This part closes the free end of an outdoor actuator's motor, carries the shaft's end bearing and must be tight to IP67. Taking z from the can's end face into the can, the can is 63 mm outside and bored to 59 mm for 10 mm; the 30 x 9 mm bearing lies from z = -12 to -3, with a 1.5 mm wave washer outside it pressing with about 45 N. Two M4 tie rods, 24.5 mm each side of the axis, come from the far end of the motor and pull the whole together, the windings end just short of z = 10, and the volume is 5,000 a year.

Every hole to the outside would need a seal, so there is none. The tie rods screw into blind M4 holes with 9 mm of thread, tapped from the inner end of the spigot, and the bearing's seat is closed too.

A380 die-cast is light and forms the hollow spigot and the bearing's boss together. The boss is 38 mm across and stands 12.5 mm out from a 4 mm flange, which gives the bearing and its washer their depth.

The spigot, 58.95 mm across and 9.5 mm long, centres the cap in the can and carries an O-ring in a 1.15 mm groove. Spigot and bearing seat are turned in one chucking, so the shaft runs true to the can. The bearing's bore is 13.5 mm deep, which takes bearing and washer and holds the preload. Inside, the casting is hollowed to 51 mm round the tie rods' bosses.

CAD program (CadQuery, mm):

```python
"""Motor cap."""

import math
import cadquery as cq

STOCK = 0.5  # on cast faces that are machined
ORING_GROOVE_W = 2
ORING_GROOVE_DEPTH = 1.15
CAN_D = 63
END_FLANGE, END_BOSS_D, END_BOSS_H = 4, 38, 12.5
END_SPIGOT_D, END_SPIGOT_L, END_BORE_DEPTH = 59, 9.5, 13.5
BEARING_D = 30
TIE_R = 24.5
TIE_RODS = [(s * TIE_R, 0) for s in (1, -1)]
TAP_M4 = (4, 3.3, 9, 10.2)


def round_cutter(points):
    """A round piece, from the (diameter, z) corners of half its section."""
    return cq.Workplane("XZ").polyline([(d / 2, z) for d, z in points]).close().revolve(360, (0, 0), (0, 1))


def point_length(d):
    """Length of a 140 degree drill's point."""
    return d / 2 * math.tan(math.radians(20))


def tapped(d, drill, thread, depth):
    return round_cutter([(0, 0), (d, 0), (d, -thread), (drill, -thread), (drill, -depth), (0, -depth - point_length(drill))])


def core_pin(d, height, draft):
    """A cone of diameter d at z = 0; a negative height hangs down."""
    return round_cutter([(0, 0), (d, 0), (d - 2 * abs(height) * math.tan(math.radians(draft)), height), (0, height)])


def groove(d, start, end, outside=80):
    return round_cutter([(d, start), (outside, start), (outside, end), (d, end)])


END_GROOVE = (END_SPIGOT_D - 2 * ORING_GROOVE_DEPTH, 2.5, 2.5 + ORING_GROOVE_W)
END_SPIGOT = [(END_SPIGOT_D - 1, END_SPIGOT_L), (END_SPIGOT_D - 0.05, END_SPIGOT_L - 0.8), (END_SPIGOT_D - 0.05, 0)]
END_BORE = [(BEARING_D + 1, -0.5), (BEARING_D, -1), (BEARING_D, -END_BORE_DEPTH), (22, -END_BORE_DEPTH)]


def motor_cap_casting():
    """The motor's end cap as it leaves the die."""
    top, foot = END_SPIGOT_L + STOCK, -END_FLANGE - END_BOSS_H
    casting = (
        cq.Workplane("XZ")
        .polyline([
            (0, foot), (END_BOSS_D / 2 - 0.2, foot), (END_BOSS_D / 2 + 0.2, -END_FLANGE), (CAN_D / 2 - 0.25, -END_FLANGE), (CAN_D / 2, STOCK),
            (END_SPIGOT_D / 2 + 0.7, STOCK), (END_SPIGOT_D / 2 + 0.4, top), (0, top),
        ])
        .close()
        .revolve(360, (0, 0), (0, 1))
        .faces("<Z").edges().fillet(2)
        .edges().filter(lambda e: abs(e.Center().z + END_FLANGE) < 0.1).fillet(1)
    )
    room = (
        cq.Sketch()
        .circle(25.5)
        .push(TIE_RODS).circle(4.5, mode="s")
        .reset()
        .clean()
        .vertices(">Y or <Y").fillet(1.6)
    )
    # the room narrows downwards from the top
    downwards = cq.Plane(origin=(0, 0, top), xDir=(1, 0, 0), normal=(0, 0, -1))
    casting = casting.cut(cq.Workplane(downwards).placeSketch(room).extrude(top + 0.5, taper=3))
    for x, y in TIE_RODS:
        casting = casting.cut(core_pin(3.4, -8, 3.2).translate((x, y, top)))
    return casting.cut(round_cutter([
        (0, 0), (BEARING_D - 0.5, 0), (BEARING_D - 1.7, STOCK - END_BORE_DEPTH), (23, STOCK - END_BORE_DEPTH),
        (22.6, -END_BORE_DEPTH - 0.5), (0, -END_BORE_DEPTH - 0.5),
    ]))


cap = (
    motor_cap_casting()
    .cut(round_cutter([(0, 12), (0, END_SPIGOT_L), *END_SPIGOT, (70, 0), (70, 12)]))
    .cut(groove(*END_GROOVE))
    .cut(round_cutter([(0, -0.5), *END_BORE, (0, -END_BORE_DEPTH)]))
)
for x, y in TIE_RODS:
    cap = cap.cut(tapped(*TAP_M4).translate((x, y, END_SPIGOT_L)))

result = cap
```
